A router's dust hose, 100 mm in diameter, must hang above its moving head. Design the pole that carries it from the end of the gantry. Datum is the pole's lower end. A vertical steel plate, 130 mm wide, reaches from 10 mm below the datum to 110 mm above it, and the pole is welded against its outer face. The head's highest point is 1230 mm above the datum and passes underneath. The hose should be held out to about 800 mm inward from the plate, near the middle of the machine. Four rings will be welded on to guide it. Allow 100 N at the far end in any direction. The ceiling leaves 2000 mm above the datum. We build 120 a year.

One tube with one bend does the job, with no joint at the corner. I take 42 x 3 mm S235 tube. It rises 1375 mm, so its underside passes about 120 mm over the head, and then runs 820 mm inward. The bend's radius is 130 mm, about three diameters, which an ordinary tube bender forms cleanly.

A sideways 100 N at the end puts 137 N m on the foot: 137,000 / 3350 = 41 MPa, plus some twist. The end then moves about 16 mm, which a hose tolerates. The arm climbs 3 degrees, 43 mm at its end. A downward 100 N takes back only about 8 mm, so it never hangs below level.

CAD program (FreeCAD, mm):

```python
"""Hose pole."""

import math
import FreeCAD as App
import Part
from FreeCAD import Vector

POLE_D = 42
POLE_WALL = 3
POLE_H = 1375
POLE_BEND = 130
POLE_ARM = 820
POLE_RISE = 3

rise = math.radians(POLE_RISE)
turn = math.pi / 2 - rise
setback = POLE_BEND * math.tan(turn / 2)

bend_start = Vector(0, 0, POLE_H - setback)
bend_mid = bend_start + Vector(0, POLE_BEND * (math.cos(turn / 2) - 1), POLE_BEND * math.sin(turn / 2))
bend_end = Vector(0, -setback * math.cos(rise), POLE_H + setback * math.sin(rise))
arm_end = Vector(0, -POLE_ARM * math.cos(rise), POLE_H + POLE_ARM * math.sin(rise))

path = Part.Wire([
    Part.LineSegment(Vector(0, 0, 0), bend_start).toShape(),
    Part.Arc(bend_start, bend_mid, bend_end).toShape(),
    Part.LineSegment(bend_end, arm_end).toShape(),
])

outer = Part.Wire([Part.makeCircle(POLE_D / 2)])
inner = Part.Wire([Part.makeCircle(POLE_D / 2 - POLE_WALL)])
piece = path.makePipeShell([outer], True, False).cut(path.makePipeShell([inner], True, False))

result = piece
Part.show(result)
```
